On the right side of a hip exoskeleton, a metal lug joins the turning half of the drive to a leg hinge, and the step in its outer face would catch clothing. This trim fills the step. Datum: the hip axis at the drive's seam, a forward along the lug, b up across it, heights outward. The lug is 37 mm wide about b 7.5, with its face at -0.25 and a recess down to -1.0 that begins 2.2 mm inside its upper and lower edges. In front, the hinge's ears stand up to 3.4 and end 10 mm behind a pin that crosses a 66, b 7.5, its upper end leaning 26° forward. The recess runs from 11.2 mm behind the pin to 43.3 mm from the hip axis. Behind is the fixed drive, 42.5 mm in radius, which the trim swings past; a neck passes over it at 3.9. A 2.2 mm tapping screw comes from the wearer's side at a 50, b 8.5, through a 5 mm well with its floor at -4.5, and ends at 0.5. 30,000 a year, outdoors.

It carries no load but takes knocks and shows, so it is a PC-ABS moulding. Its top lies at 3.4, level with the hinge's ears, which leaves 0.5 mm under the passing neck. The front edge follows the skewed pin; the rear edge is an arc that stays at least 0.6 mm off the fixed drive. Between them the cover is only some 12 mm long on its centreline.

One screw would let such a small piece turn, so a rim 0.6 mm deep sits in the lug's recess and holds it on every side. The screw then only has to pull. It bites in a boss that reaches down to the floor of the well, with a 1.75 mm pilot hole, so no head shows outside.

The underside is hollowed to a 1.6 mm roof, so that the middle does not sink at the surface. With that hollow alone, the upper and lower ends would still be 3.3 mm thick, and 3.7 mm would be solid between the pilot hole and the front edge; both are over twice the roof, and would sink. So each end has a groove 1 mm wide and 2 mm deep in its underside, just outside the rim, which leaves walls of 1.0 to 1.3 mm beside it. The rim has a 5 mm gap in front of the boss, and the hollow runs through it to 1.1 mm from the front edge, which leaves 1.5 mm round the pilot hole. Elsewhere the front wall is 2.2 mm thick. The front and the ends lean 4°, and the rear arc 3°, to leave the mould.

CAD program (FreeCAD, mm):

```python
"""Right lug cover. From the hip axis at the seam, x points rearward (-a), y down (-b) and z outward. It is mirrored from the left cover, whose y points up."""

from math import copysign, cos, radians, sin, tan
import FreeCAD as App
import Part
from FreeCAD import Vector

FRAME_OFFSET = 7.5
DRIVE_R = 42.5
SEAM = 0.25
HINGE_X, HINGE_Z, HINGE_SKEW = -66, -2.5, 26
LUG_W = 37
LUG_COVER_TOP = 3.4
LUG_SCREW = (-50, 8.5)
LUG_FLOOR, LUG_WELL, LUG_COVER_START = -1, -4.5, 10.2  # the ears' roots have the lug's full height up to its cover
HINGE_IN_HIP = App.Placement(Vector(HINGE_X, FRAME_OFFSET, HINGE_Z), App.Rotation(Vector(0, 0, 1), HINGE_SKEW - 90))  # x along the pin, y toward the drive


def outline(corners, z, inset=0):
    """A convex polygon with rounded corners (x, y, radius) from the hinge, at height z, with its sides moved in by inset."""
    spots = [HINGE_IN_HIP.multVec(Vector(c[0], c[1], z - HINGE_Z)) for c in corners]
    arcs, edges = [], []
    for k, (c, p) in enumerate(zip(corners, spots)):
        back, on = (spots[k - 1] - p).normalize(), (spots[(k + 1) % len(spots)] - p).normalize()
        half = back.getAngle(on) / 2
        inward = (back + on).normalize()
        r = c[2] - inset if len(c) > 2 and c[2] else 0
        p = p + inward * (inset / sin(half))
        arcs.append((p + back * (r / tan(half)), p + inward * (r / sin(half) - r), p + on * (r / tan(half))))
    for k, (start, middle, end) in enumerate(arcs):
        if (end - start).Length > 1e-6:
            edges.append(Part.Arc(start, middle, end).toShape())
        edges.append(Part.LineSegment(end, arcs[(k + 1) % len(arcs)][0]).toShape())
    return Part.Wire(edges)


def drafted(corners, z, height, taper):
    """An outline extruded from z, narrowing by the taper angle on its way."""
    inset = abs(height) * tan(radians(taper))
    return Part.makeLoft([outline(corners, z), outline(corners, z + height, inset)], True, True)


SKEW = tan(radians(HINGE_SKEW))


def lug_corner(side, y, inset=0, r=0):
    """On the lug's lower (1) or upper (-1) edge, y from the hinge pin."""
    return side * (LUG_W / 2 - inset) / cos(radians(HINGE_SKEW)) + y * SKEW, y, r


def lug_pocket(inset, z0, z1, taper):
    pocket = drafted([lug_corner(-1, LUG_COVER_START + 1 + inset, 2.2 + inset, 1), lug_corner(1, LUG_COVER_START + 1 + inset, 2.2 + inset, 1), lug_corner(1, 40, 2.2 + inset), lug_corner(-1, 40, 2.2 + inset)], z1, z0 - z1, taper)
    k = copysign(0.1, taper)
    return pocket.cut(Part.makeCone(DRIVE_R + 0.9 + inset + k, DRIVE_R + 0.9 + inset - k, z1 - z0, Vector(0, 0, z0)))


def lug_cover_room():
    """The hollow, and a groove in each end, so that no thick lump sinks at the surface."""
    drive = Part.makeCone(DRIVE_R + 1.8, DRIVE_R + 2, 6, Vector(0, 0, -1))
    grooves = []
    for side in (-1, 1):  # the grooves lie just outside the rim
        groove = drafted([lug_corner(side, LUG_COVER_START + 1.2, 2.25), lug_corner(side, 40, 2.25), lug_corner(side, 40, 1.25), lug_corner(side, LUG_COVER_START + 1.2, 1.25)], -SEAM, 2, 1)
        grooves.append(groove.cut(drive))
    pocket = lug_pocket(1.3, -SEAM - 1.5, LUG_COVER_TOP - 1.6, -1)
    # through the rim in front of the boss, whose middle is 6.1 along the pin
    gap = drafted([(3.6, LUG_COVER_START + 1.1), (8.6, LUG_COVER_START + 1.1), (8.6, LUG_COVER_START + 3), (3.6, LUG_COVER_START + 3)], -1, 1 + LUG_COVER_TOP - 1.6, 1)
    room = pocket.multiFuse(grooves + [gap]).removeSplitter()
    return room.cut(Part.makeCone(2.2, 2.4, 7, Vector(*LUG_SCREW, -5)))


def make_left_lug_cover():
    cover = drafted([lug_corner(-1, LUG_COVER_START, 0.1, 1), lug_corner(1, LUG_COVER_START, 0.1, 1), lug_corner(1, 44, 0.1), lug_corner(-1, 44, 0.1)], -SEAM, LUG_COVER_TOP + SEAM, 4)
    cover = cover.cut(Part.makeCone(DRIVE_R + 0.6, DRIVE_R + 0.9, 6, Vector(0, 0, -1)))
    cover = cover.fuse(lug_pocket(0.15, LUG_FLOOR + 0.15, -SEAM, 2)).removeSplitter()  # its rim sits in the lug
    cover = cover.fuse(Part.makeCone(2.2, 2.4, 6.5, Vector(*LUG_SCREW, LUG_WELL))).removeSplitter()
    cover = cover.cut(lug_cover_room())
    cover = cover.cut(Part.makeCylinder(1.75 / 2, 6, Vector(*LUG_SCREW, LUG_WELL)))
    return cover.removeSplitter()


part = make_left_lug_cover()

result = part.mirror(Vector(0, 0, 0), Vector(0, 1, 0))
Part.show(result)
```
